- Lower, fixed half of a height-adjustable camera stand. Datum: underside of the stand's foot, z = 0.
- It screws into a cast foot: M20 × 1, from the foot's top at z = 16 down to z = 7.5. A 118° drill cone lies below, 19 mm wide at z = 6.
- Its upper end is at z = 212. A plastic collet ring sits on it, 17.1 mm outside, and a collar with an M20 × 1 thread screws down over both.
- A 14 mm pole slides inside, down to z = 54, with a guide ring of 15.7 mm at its lower end.
- Load: 0.75 N·m bending from the camera's boom, and knocks.
- It must stand firmly without a lock nut.
- Classroom use; 1,500 a year.

Steel tube of 20 × 2 mm already has the 16 mm bore that the guide ring needs, with 0.3 mm of play. So the pole is sawn from stock, faced and threaded. It is 206.3 mm long.

The 2 mm wall is there for the threads: M20 × 1 leaves about 1.4 mm under its root. Bending there is only about 2 MPa.

A thread alone would let the pole rock in its foot. The lower end therefore has a plain nose, 18 mm across and 1.8 mm long, that lands on the drill's cone at z = 5.7. Screwed down hard, it centres the pole and locks the thread.

The upper end has a 0.7 mm chamfer to start the collar, and its flat face carries the collet. The outside is painted, with the threads masked.

CAD program (build123d, mm):

```python
"""Lower pole. Here z = 0 is its lower end, which stands 5.7 above the underside of the foot."""

from build123d import *

POLE_D = 20
POLE_WALL = 2
POLE_FROM = 5.7
POLE_TO = 212
DOG_D = 18
DOG_L = 1.8


def outline(points, plane=Plane.XY, radius=0):
    with BuildSketch(plane, mode=Mode.PRIVATE) as section:
        with BuildLine():
            Polyline(*points, close=True)
        make_face()
        if radius:
            fillet(section.vertices(), radius)
    return section.sketch


def turned(profile, mode=Mode.ADD):
    """A profile of (radius, z) turned about z in the open part."""
    revolve(outline(profile, Plane.XZ), Axis.Z, mode=mode)


def revolved(profile):
    with BuildPart() as part:
        turned(profile)
    return part.part


r, bore, length = POLE_D / 2, POLE_D / 2 - POLE_WALL, POLE_TO - POLE_FROM

result = revolved([(bore, 0), (DOG_D / 2, 0), (DOG_D / 2, DOG_L), (r, DOG_L + 1), (r, length - 0.7), (r - 0.7, length), (bore, length)])
```
